Each titration beaker stands in a loose carrier, so that a balance can lift both free of the rack. There are 20 places, 63 apart, which makes 1,000 carriers a year. Heights count from the rack plate's upper face. The plate is 8 thick, with a hole of 48 for each carrier, chamfered by 0.4 at the top. The balance's pan is 38 across; it waits at -13, while the rack turns over it, and rises to -5. At that height the carrier must touch nothing but the pan, and afterwards it must find its place again. The beaker is 39.5 across the foot, whose edge is rounded by 1, and weighs up to 134 g full. It should stand near the middle, since a second plate higher up has little room round it. Carrier weight under 40 g, please: it counts against the balance's range. Oil, solvents and dilute alkali will drip on it.

The pan's two heights set the depth. An underside at -10 clears the waiting pan by 3 and is lifted by 5.

Below the plate's surface the carrier is a cone. At rest it has 0.5 of play a side in the hole, just under the chamfer. Lifted by 5, it stands 3 clear all round, and on the way down the cone leads it back. A rim, 54 across and 8 high, rests on the plate and leaves 9 to its neighbour.

The pocket narrows from 49 at the mouth to 41 at the floor, so a beaker set down carelessly slides to within 1.2 of the middle, where its rounded edge meets the slope. The floor is closed and catches drips.

Acetal slides well and stands oil, solvents and dilute alkali. The carrier weighs about 31 g. It is turned from rod: its floor is 11 thick, which would sink and warp if moulded.

The model, in CadQuery:

```python
"""Beaker carrier. The cone centres it in the plate, and stands free once the balance lifts it; the pocket leads the beaker to its middle."""

import cadquery as cq

SEAT_HOLE = 48
CARRIER_D, CARRIER_RIM, CARRIER_FLOOR, CARRIER_BELOW, CARRIER_POCKET = 54, 8, 1, 10, (41, 49)

cone = [(0, -CARRIER_BELOW), (SEAT_HOLE / 2 - 3.5, -CARRIER_BELOW), (SEAT_HOLE / 2 - 3, -5), (SEAT_HOLE / 2 - 0.3, 0)]
rim = [(CARRIER_D / 2, 0), (CARRIER_D / 2, CARRIER_RIM), (CARRIER_POCKET[1] / 2, CARRIER_RIM), (CARRIER_POCKET[0] / 2, CARRIER_FLOOR), (0, CARRIER_FLOOR)]

carrier = (
    cq.Workplane("XZ")
    .polyline(cone + rim)
    .close()
    .revolve(360, (0, 0, 0), (0, 1, 0))
    .faces("%CYLINDER")
    .edges("%CIRCLE")
    .chamfer(0.6)
)

result = carrier
```
